A gear pair under the side cover of a robot's wrist carries the tool's rotation from one short shaft to the next. This is the driving wheel. Distances run along its shaft from the wrist centre.

- Shaft: 28 mm across, ground 0.01 mm over, from a shoulder at 77.5, with an 8 × 7 key, 22 long, centred at 90. The inner ring of the outer bearing begins at 103.
- Driven gear: 42 teeth, module 2, 20° pressure angle, 14 mm wide from 77.5; centre distance 112 mm.
- The round room for the wheel has a radius of 74 mm.
- Peak torque 50 N m at 2,310 rpm, both ways, in grease.
- It must come off on site without damage to shaft or housing, though there is no room behind it for a puller's claws.
- 3,000 a year.

Centre distance and module leave 70 teeth for this wheel. Its tips measure 144 mm, 2 mm inside the room's wall.

The toothed disc is 14 wide and sits against the shaft's shoulder. At peak the teeth carry 50 / 0.070 = 710 N, which is light for that width, so the disc stays plain and solid.

A 44 mm hub runs on to 102. It lengthens the grip to 24.5 mm, covers the whole key, and stops 1 mm before the bearing. The bore is 0.02 mm under size, so the wheel goes on warm and sits without play when the drive reverses.

Such a fit must also come apart. Two M6 threads go right through the disc on a 60 mm circle, clear of the hub, and a puller screws into them from the open side. With the shaft 0.01 mm over, the fit is 0.03 mm tight and grips at about 90 MPa. At a friction of 0.15 the wheel takes some 26 kN to start, or 13 kN a screw. An M6 of class 8.8 is good for only 11.6 kN, so the puller's screws must be of class 12.9, which bear 19.5 kN.

The wheel is turned, broached and hobbed from 16MnCr5, then carburised and ground.

The model, in CadQuery:

```python
"""Spur wheel."""

import math
import cadquery as cq

PRESSURE_ANGLE, BACKLASH = 20, 0.14
KEY = (8, 7, 4)  # DIN 6885 by shaft: width, height, depth in the shaft
HUB_UNDER = 0.02  # the bore of a pressed hub under its nominal size; in the wrist's drives the fit alone holds twice the peak torque
WRIST_MODULE = 2
SPUR_TEETH, SPUR_PLANE, SPUR_BORE, SPUR_HUB_END = 70, (77.5, 91.5), 28, 102
HUB_D = 44
CHAMFER = 0.5
PULLER_TAPS = [(0, 30), (0, -30)]  # M6; the spur gears go on warm, and come off by these


def tip(module, teeth):
    return module * (teeth + 2)


def flank(module, teeth, count=3, backlash=BACKLASH):
    """Points (radius, angle from the middle of the gap) up one involute flank."""
    pitch, alpha = module * teeth / 2, math.radians(PRESSURE_ANGLE)
    base = pitch * math.cos(alpha)
    involute = lambda radius: math.tan(math.acos(base / radius)) - math.acos(base / radius)
    low, high = max(base, pitch - 1.25 * module), pitch + 1.1 * module
    return [
        (r, (math.pi * module / 2 + backlash) / (2 * pitch) - involute(pitch) + involute(r))
        for r in (low + (high - low) * k / (count - 1) for k in range(count))
    ]


def tooth_gap(module, teeth, low, high):
    side = [(r * math.cos(a), r * math.sin(a)) for r, a in flank(module, teeth)]
    other = [(x, -y) for x, y in side]
    return (
        cq.Workplane("XY", origin=(0, 0, low))
        .moveTo(*side[0])
        .threePointArc(side[1], side[2])
        .lineTo(side[2][0] + module, 0)
        .lineTo(*other[2])
        .threePointArc(other[1], other[0])
        .close()
        .extrude(high - low)
    )


low, high = SPUR_PLANE
bore_r = (SPUR_BORE - HUB_UNDER) / 2
tip_r = tip(WRIST_MODULE, SPUR_TEETH) / 2
hub_r = HUB_D / 2

blank = (
    cq.Workplane("XZ")
    .polyline([
        (bore_r + CHAMFER, low),
        (tip_r - CHAMFER, low),
        (tip_r, low + CHAMFER),
        (tip_r, high - CHAMFER),
        (tip_r - CHAMFER, high),
        (hub_r, high),
        (hub_r, SPUR_HUB_END - CHAMFER),
        (hub_r - CHAMFER, SPUR_HUB_END),
        (bore_r + CHAMFER, SPUR_HUB_END),
        (bore_r, SPUR_HUB_END - CHAMFER),
        (bore_r, low + CHAMFER),
    ])
    .close()
    .revolve(360, (0, 0, 0), (0, 1, 0))
)

gap = tooth_gap(WRIST_MODULE, SPUR_TEETH, low, high).val()
gaps = (
    cq.Workplane("XY")
    .polarArray(0, 180 / SPUR_TEETH, 360, SPUR_TEETH)
    .eachpoint(lambda loc: gap.moved(loc))
)

keyway_top = SPUR_BORE / 2 + KEY[1] - KEY[2] + 0.3
keyway = cq.Workplane("XY", origin=(0, 0, low)).box(
    keyway_top, KEY[0], SPUR_HUB_END - low, centered=(False, True, False)
)

# the puller taps run right through the web
taps = (
    cq.Workplane("XY", origin=(0, 0, low))
    .pushPoints(PULLER_TAPS)
    .circle(6 / 2)
    .extrude(high - low)
)

result = blank.cut(gaps).cut(keyway).cut(taps)
```
